Between a servomotor's 58 mm square housing and its gearbox sits a shield that carries the front bearing. Distances run forward from the seam with the housing, whose bore is 50.08 mm. Seen from the gearbox, four M3 screws at (-13.5, 25) mm and every 90 degrees hold the shield, and a 3 mm dowel at (25, -13.5) sets its angle.

The bearing, 28 mm outside and 8 mm wide, lies from -3 to 5 mm and must float axially against a wave washer that is 1.4 mm high under 40 N. A 12 mm shaft passes through; its end lies at 28 mm and must stand 20 mm proud of the mounting face. The gearbox centres on a 40 mm bore, 3 mm deep, and is held by four M5 screws on a 63 mm circle at 45 degrees, put in from the motor's side. Peak torque is 2.8 Nm. The yearly need is 600.

The shaft's 20 mm projection puts the mounting face at 8 mm, which makes the flange 8 mm thick. I turn the shield from a 6061-T6 slug on both sides, then drill it and mill it to a 58 mm square with 8 mm corner radii. That leaves 3.4 mm of metal outside each M5 hole.

The spigot is 50.05 mm in diameter and 3 mm long. The bearing seat is bored to 28.01 mm, so the outer ring can slide, and is 9.4 mm deep: 8 mm for the bearing and 1.4 mm for the washer. In front of it a 13 mm bore clears the shaft by 0.5 mm all round.

The gearbox pilot measures 39.94 mm by 2.5 mm. Its 0.06 mm of play lets the gearbox centre itself on the shaft. The M3 heads sink 3.5 mm, below the mounting face, and leave 4.5 mm of flange under them.

The model, in build123d:

```python
"""Front shield. z points to the gearbox and counts from the spigot's rear end, 3 mm behind the seam with the housing."""

import math
from build123d import *

PILOT_PLAY, GEAR_PLAY = 0.03, 0.06  # come off a spigot; the gearbox has room on the motor to centre itself on the shaft
CLEAR = {2.5: 2.9, 3: 3.4, 4: 4.5, 5: 5.5, 6: 6.6}
SPOT_D, SPOT_DEPTH = 6, 3.5  # counterbore for an M3 head
DOWEL_SLIP = 3.04
FRAME = 58
MOTOR_PCD, MOTOR_PILOT_D, MOTOR_PILOT_L = 63, 40, 2.5  # flange of the 58 frame
CORNER_R = 8
FLANGE_T = 8
SPIGOT_L = 3
TIE_XY = (-13.5, 25)
FRONT_DOWEL = (25, -13.5)
STATOR_D = 50
STATOR_BOND = 0.08
FRONT_BEARING = (12, 28, 8)
WAVE_H = 1.4


def turn_xy(point, angle):
    c, s = math.cos(math.radians(angle)), math.sin(math.radians(angle))
    return (c * point[0] - s * point[1], s * point[0] + c * point[1], *point[2:])


def around(point, count, first=0):
    return [turn_xy(point, first + k * 360 / count) for k in range(count)]


TIE_HOLES = around(TIE_XY, 4)
MOTOR_HOLES = around((MOTOR_PCD / 2, 0), 4, 45)


def chamfered(corners):
    """The points (radius, z) of a turned section, with its chamfers cut."""
    plain = [Vector(c[0] / 2, c[1]) for c in corners]
    points = []
    for k, (corner, here) in enumerate(zip(corners, plain)):
        ends = [here + (plain[n % len(plain)] - here).normalized() * corner[2] for n in (k - 1, k + 1)] if corner[2:] else [here]
        points += [(p.X, p.Y) for p in ends]
    return points


def half_section(corners):
    with BuildSketch(Plane.XZ) as sketch:
        Polygon(*chamfered(corners), align=None)
    return sketch.sketch


def on_face(points, z, up=True):
    """Places for holes in the face at z that looks to the output (up) or to the rear."""
    return [Location((x, y, z), (0 if up else 180, 0, 0)) for x, y in points]


BLANK_D = 76  # the round that the square flanges are cut from
STATOR_SEAT = STATOR_D + STATOR_BOND
FRONT_SPIGOT, MOTOR_PILOT, FRONT_SEAT = STATOR_SEAT - PILOT_PLAY, MOTOR_PILOT_D - GEAR_PLAY, FRONT_BEARING[1] + 0.01
FRONT_FACE, FRONT_FLOOR, FRONT_BORE = SPIGOT_L + FLANGE_T, FRONT_BEARING[2] + WAVE_H, FRONT_BEARING[0] + 1
FRONT_SHIELD = [
    (FRONT_SPIGOT, 0, 0.5), (FRONT_SPIGOT, SPIGOT_L), (BLANK_D, SPIGOT_L), (BLANK_D, FRONT_FACE),
    (MOTOR_PILOT, FRONT_FACE), (MOTOR_PILOT, FRONT_FACE + MOTOR_PILOT_L, 0.5), (FRONT_BORE, FRONT_FACE + MOTOR_PILOT_L, 0.3),
    (FRONT_BORE, FRONT_FLOOR), (FRONT_SEAT, FRONT_FLOOR), (FRONT_SEAT, 0, 0.5),
]

with BuildPart() as part:
    revolve(half_section(FRONT_SHIELD), Axis.Z)
    with BuildSketch():
        RectangleRounded(FRAME, FRAME, CORNER_R)
    extrude(amount=FRONT_FACE + MOTOR_PILOT_L, mode=Mode.INTERSECT)
    with Locations(*on_face(TIE_HOLES, FRONT_FACE)):
        CounterBoreHole(CLEAR[3] / 2, SPOT_D / 2, SPOT_DEPTH)
    with Locations(*on_face(MOTOR_HOLES, FRONT_FACE)):
        Hole(CLEAR[5] / 2)
    with Locations(*on_face([FRONT_DOWEL], FRONT_FACE)):
        Hole(DOWEL_SLIP / 2)

result = part.part
```
